In a hand pump's plunger, this piece joins the pull rod to the lower half, clamps the leather cup and limits the valve's lift. Heights are from the flange under the cup.
- Cup: 4 mm leather, to be squeezed to 3.4 mm. Its wall stands about 34 mm from the axis. Hides vary, and leather settles.
- Lower half: a neck with an M48 x 2 male thread, which starts at 3.4 mm and is full to 14.7 mm. Below the thread the neck is plain, 48 mm across. Its top, at 16 mm, is the valve's seat.
- Valve: a disc 41 mm across and 5 mm thick, which must rise 8 mm and stop. Water leaves sideways round it.
- Rod: M10 x 1.5 from above on the axis, with a 5 mm lock nut.
- Loads: 400 N pull, 540 N push.
- Barrel bore 76.2 mm, with 2.6° of rocking.
- Under water; 4,000 a year.

The water needs a wide way out, so I use a ring, two legs and a boss, with both sides open. It is cast in grey iron and parted through the legs, so the open bridge draws from the sand. Then it is turned, threaded and zinc plated.

The ring is 60 mm across and 12 mm high, which fits inside the cup. A 2 mm counterbore at its foot lets it screw further down when the leather is thin or has settled.

The legs are about 10 mm wide and stand 24 mm from the axis, 3.5 mm clear of the disc when it is shut and about 2 mm at full lift, where their corners are rounded. They carry a 20 mm boss whose underside is 29 mm up: 16 for the seat, 5 for the disc and 8 of lift. The boss is 20.4 mm deep. The rod enters it by 16 mm, so the boss stops the valve, and the rod's end stays 4.4 mm clear.

The model, in FreeCAD:

```python
"""Cage. Heights here are from the ring's foot, which stands 3.4 mm (CAGE_Z) above the flange under the cup."""

import math

import FreeCAD as App
import Part
from FreeCAD import Vector

ROD_THREAD = (10, 1.5)
CAGE_THREAD = (48, 2)
LEATHER, SQUEEZE = 4, 0.6
NECK_H = 16
POPPET_T = 5
LIFT = 8
CAGE_R, CAGE_RING, CAGE_H, CAGE_BOSS_R, CAGE_LEG_W = 30, 12, 46, 10, 10
CAGE_LEG = [(CAGE_R - 0.3, CAGE_RING - 3), (CAGE_R - 1, 30, 10), (6, 42), (6, 31), (24, 27, 4), (24.3, CAGE_RING - 3)]
TAKE_UP = 2  # a counterbore lets the cage follow a thin or settled cup
CAGE_Z = LEATHER - SQUEEZE
CAGE_STOP = NECK_H + POPPET_T + LIFT - CAGE_Z


def outline(corners, x=0, inset=0):
    """A wire at x through counterclockwise corners (y, z) or (y, z, fillet radius), drawn in by inset."""
    points = [Vector(x, c[0], c[1]) for c in corners]
    bends = []
    for i, corner in enumerate(corners):
        back = (points[i - 1] - points[i]).normalize()
        ahead = (points[(i + 1) % len(points)] - points[i]).normalize()
        bisector = (back + ahead).normalize()
        half = back.getAngle(ahead) / 2
        shift = inset if ahead.cross(back).x > 0 else -inset  # hollow corners move the other way
        point = points[i] + bisector * (shift / math.sin(half))
        if len(corner) == 3:
            radius = corner[2] - shift
            reach = radius / math.tan(half)
            middle = point + bisector * (radius / math.sin(half) - radius)
            bends.append((point + back * reach, middle, point + ahead * reach))
        else:
            bends.append((point,))

    edges = []
    for i, bend in enumerate(bends):
        edges.append(Part.LineSegment(bends[i - 1][-1], bend[0]).toShape())
        if len(bend) == 3:
            edges.append(Part.Arc(*bend).toShape())
    return Part.Wire(edges)


def turned(corners):
    """The outline revolved about z."""
    return Part.Face(outline(corners)).revolve(Vector(0, 0, 0), Vector(0, 0, 1), 360)


def drafted(corners, width, draft=2):
    """An outline on the y-z plane, drawn out to both sides with draft."""
    inset = width / 2 * math.tan(math.radians(draft))
    half = Part.makeLoft([outline(corners), outline(corners, width / 2, inset)], True, True)
    return half.fuse(half.mirror(Vector(0, 0, 0), Vector(1, 0, 0)))


def cage_legs():
    leg = drafted(CAGE_LEG, CAGE_LEG_W)
    return leg.fuse(leg.mirror(Vector(0, 0, 0), Vector(0, 1, 0)))


ring = turned([(CAGE_THREAD[0] / 2, 0), (CAGE_R, 0), (CAGE_R, CAGE_RING - 1, 2), (CAGE_THREAD[0] / 2, CAGE_RING)])
boss = Part.makeCylinder(CAGE_BOSS_R, CAGE_H - CAGE_STOP, Vector(0, 0, CAGE_STOP))

cage = (
    ring.fuse(cage_legs())
    .fuse(boss)
    .cut(Part.makeCylinder(CAGE_THREAD[0] / 2 + 0.25, TAKE_UP))
    .cut(Part.makeCylinder(ROD_THREAD[0] / 2, CAGE_H))
    .removeSplitter()
)

result = cage
Part.show(result)
```
